- Carries two boxed batteries low between the drive units of a small outdoor vehicle. One is needed a year.
- Datum: x forward from the drive axle, y left from the middle, z up from the ground; mm.
- Boxes: each 196 long, 294 wide, 23 kg, centred at x -64 and 136, undersides at z 110.5. They must not slide.
- Rear support: a 46 wide hanger on each side, its inner face at y ±154.5, reaching down to z 118 at about x -100.
- Front support: a cross member with its flat top at z 339, from x 331 to 363, and M6 holes at x 347, y ±125.
- A 3 kg electronics shelf, its mass centred near x 360, hangs on the front by M6 screws at y ±40, z 195.
- A breaker and a contactor need a flat seat level with the cross member's top, with M5 holes at x 254 and 314, y 118 and -85.
- Drive units begin at y ±164.
- Bumps reach 3 g. Dry, dusty.

The batteries sit far below the cross member, so the tray has to climb to it. One 2.5 mm sheet, laser-cut and bent, makes the floor, a front wall and a ledge that lies on the cross member. No joint is needed in that load path.

The ledge settles the material. At 3 g the boxes weigh 1,354 N. With the floor taken as a beam from hangers to front wall, 136 / 339 of that goes forward: 543 N. The shelf hangs nearly under the cross member and adds little. Over the 92 mm from wall to cross member that is 50 N m, and on a ledge 290 mm wide (302 mm³) it makes 165 MPa. S235 would leave little margin; S355 leaves a factor of 2.1.

The ledge also seats the breaker and contactor. Lips 25 mm high keep the boxes in place with 3 to 5 mm of play, and give the hangers something to hold. The corners are relieved, so each lip folds on its own. Floor and front wall have rounded windows.

The model, in FreeCAD:

```python
"""Battery tray."""

import math

import FreeCAD as App
import Part
from FreeCAD import Vector

SIDES = (-1, 1)  # right, left
CLEAR = {3: 3.4, 4: 4.5, 5: 5.5, 6: 6.6, 8: 9}  # ISO 273 clearance holes
CROSS_X = 347
CROSS_TOP = 339
CROSS_BOLT_Y = 125
BIN_XS = (-64, 136)
TRAY_T, TRAY_Z, TRAY_REAR, TRAY_FRONT, TRAY_Y, TRAY_LIP = 2.5, 110.5, -165, 238, 152, 25  # inside faces
SHELF_BOLT_Y, SHELF_BOLT_Z = 40, 195
SWITCHGEAR_X, BREAKER_Y, CONTACTOR_Y, SWITCHGEAR_BOLT = 284, 118, -85, 30
LEDGE_Z = CROSS_TOP + TRAY_T
UP = Vector(0, 0, 1)
FORE = Vector(1, 0, 0)
XZ = App.Rotation(Vector(1, 0, 0), 90)  # u along x, v along z
YZ = App.Rotation(Vector(1, 1, 1), 120)  # u along y, v along z


def outline(points, origin=Vector(0, 0, 0), rotation=App.Rotation()):
    """A closed face through (u, v) or (u, v, corner radius)."""
    corners = [Vector(p[0], p[1], 0) for p in points]
    bends = []
    for p, before, here, after in zip(points, corners[-1:] + corners[:-1], corners, corners[1:] + corners[:1]):
        if len(p) > 2:
            a, b = (before - here).normalize(), (after - here).normalize()
            half = a.getAngle(b) / 2
            reach = p[2] / math.tan(half)
            middle = here + (a + b).normalize() * (p[2] / math.sin(half) - p[2])
            bends.append((here + a * reach, middle, here + b * reach))
        else:
            bends.append((here,))
    edges = []
    for bend, following in zip(bends, bends[1:] + bends[:1]):
        if len(bend) > 1:
            edges.append(Part.Arc(*bend).toShape())
        edges.append(Part.LineSegment(bend[-1], following[0]).toShape())
    face = Part.Face(Part.Wire(edges))
    face.Placement = App.Placement(origin, rotation)
    return face


def bent_section(points, t, r, origin, rotation):
    """The section of bent sheet: one face runs through the points, the metal lies to their left."""
    corners = [Vector(u, v, 0) for u, v in points]
    ways = [(b - a).normalize() for a, b in zip(corners, corners[1:])]
    near, far = [], []
    for here, a, b in zip(corners, ways[:1] + ways, ways + ways[-1:]):
        there = here + Vector(-a.y - b.y, a.x + b.x, 0) * (t / (1 + a.dot(b)))
        turn = a.cross(b).z
        near.append((here.x, here.y, r + t * (turn > 0))[: 3 if turn else 2])
        far.append((there.x, there.y, r + t * (turn < 0))[: 3 if turn else 2])
    return outline(near + far[::-1], origin, rotation)


def rounded_rectangle(width, height, r, origin, rotation=App.Rotation()):
    """A face with rounded corners, centred on the origin."""
    u, v = width / 2, height / 2
    return outline([(-u, -v, r), (u, -v, r), (u, v, r), (-u, v, r)], origin, rotation)


floor, wide = TRAY_Z - TRAY_T, TRAY_Y - 7
sheet = bent_section([(TRAY_REAR - TRAY_T, TRAY_Z + TRAY_LIP), (TRAY_REAR - TRAY_T, floor), (TRAY_FRONT + TRAY_T, floor), (TRAY_FRONT + TRAY_T, CROSS_TOP), (CROSS_X + 16, CROSS_TOP)],
                     TRAY_T, TRAY_T, Vector(0, wide, 0), XZ).extrude(Vector(0, -2 * wide, 0))
out = TRAY_Y + TRAY_T
sides = bent_section([(-out, TRAY_Z + TRAY_LIP), (-out, floor), (out, floor), (out, TRAY_Z + TRAY_LIP)],
                     TRAY_T, TRAY_T, Vector(TRAY_REAR + 7, 0, 0), YZ).extrude(FORE * (TRAY_FRONT - TRAY_REAR - 14))
part = sheet.fuse(sides).removeSplitter()

cuts = []
for x in BIN_XS:
    cuts.append(rounded_rectangle(140, 220, 20, Vector(x, 0, floor - 1)).extrude(UP * 10))
for s in SIDES:
    cuts.append(rounded_rectangle(55, 150, 15, Vector(TRAY_FRONT - 1, s * 95, 225), YZ).extrude(FORE * (TRAY_T + 2)))
cuts.append(rounded_rectangle(90, 90, 15, Vector(TRAY_FRONT - 1, 0, 268), YZ).extrude(FORE * (TRAY_T + 2)))
for s in SIDES:
    cuts.append(Part.makeCylinder(CLEAR[6] / 2, TRAY_T + 2, Vector(CROSS_X, s * CROSS_BOLT_Y, CROSS_TOP - 1)))
for y in (BREAKER_Y, CONTACTOR_Y):
    for k in SIDES:
        cuts.append(Part.makeCylinder(CLEAR[5] / 2, LEDGE_Z - CROSS_TOP + 2, Vector(SWITCHGEAR_X + k * SWITCHGEAR_BOLT, y, CROSS_TOP - 1)))
for s in SIDES:
    cuts.append(Part.makeCylinder(CLEAR[6] / 2, TRAY_T + 2, Vector(TRAY_FRONT - 1, s * SHELF_BOLT_Y, SHELF_BOLT_Z), FORE))

result = part.cut(cuts).removeSplitter()
Part.show(result)
```
